A floating sun gear needs an end stop inside the hollow output shaft of a gearbox. Distances are from the flat floor of the shaft's bore.

- Shaft: steel, 25 mm bore; in its floor, on the axis, a reamed hole 8 mm wide and 6 mm deep.
- Sun: hardened steel, solid, 19.3 mm across its tooth roots; its end face stands at 2.2 mm.
- The shaft can shift 0.5 mm toward the sun under side thrust from the wheel. That thrust must not reach the sun.
- Sun and shaft turn at speeds that differ by 450 rpm.
- The only push is the weight of the floating gear set, about 0.6 kg, when the unit is tilted.
- Grease is present; no access after assembly.
- One per gearbox, 2,000 a year.

The push is only about 6 N, so what matters is a partner that runs kindly against hardened steel with little grease. That is phosphor bronze, turned from bar, with the running face finished in a second holding.

The head is 1.6 mm thick. It leaves 0.6 mm to the sun, more than the 0.5 mm the shaft can shift, so wheel thrust never gets through. At 14 mm across, the head stays inside the sun's tooth roots and rubs on a plain face, not on tooth ends. The pressure there is below 0.1 MPa.

An 8.04 mm stem is pressed into the 8 mm hole. It is 5 mm long in a 6 mm hole, so the head seats on the floor before the stem bottoms. Chamfers of 0.5 mm start the press and break the head's rim.

The part in CadQuery (millimetres):

```python
"""Thrust button."""

import cadquery as cq

PRESS = 0.02
LEAD = 0.5  # lead-in chamfer
BUTTON_D, BUTTON_T, BUTTON_STEM_D, BUTTON_STEM_L = 14, 1.6, 8, 5

button = (
    cq.Workplane("XY")
    .circle(BUTTON_D / 2)
    .extrude(BUTTON_T)
    .faces("<Z")
    .workplane()
    .circle(BUTTON_STEM_D / 2 + PRESS)
    .extrude(BUTTON_STEM_L)
    .faces("<Z or >Z")
    .edges()
    .chamfer(LEAD)
)

result = button
```
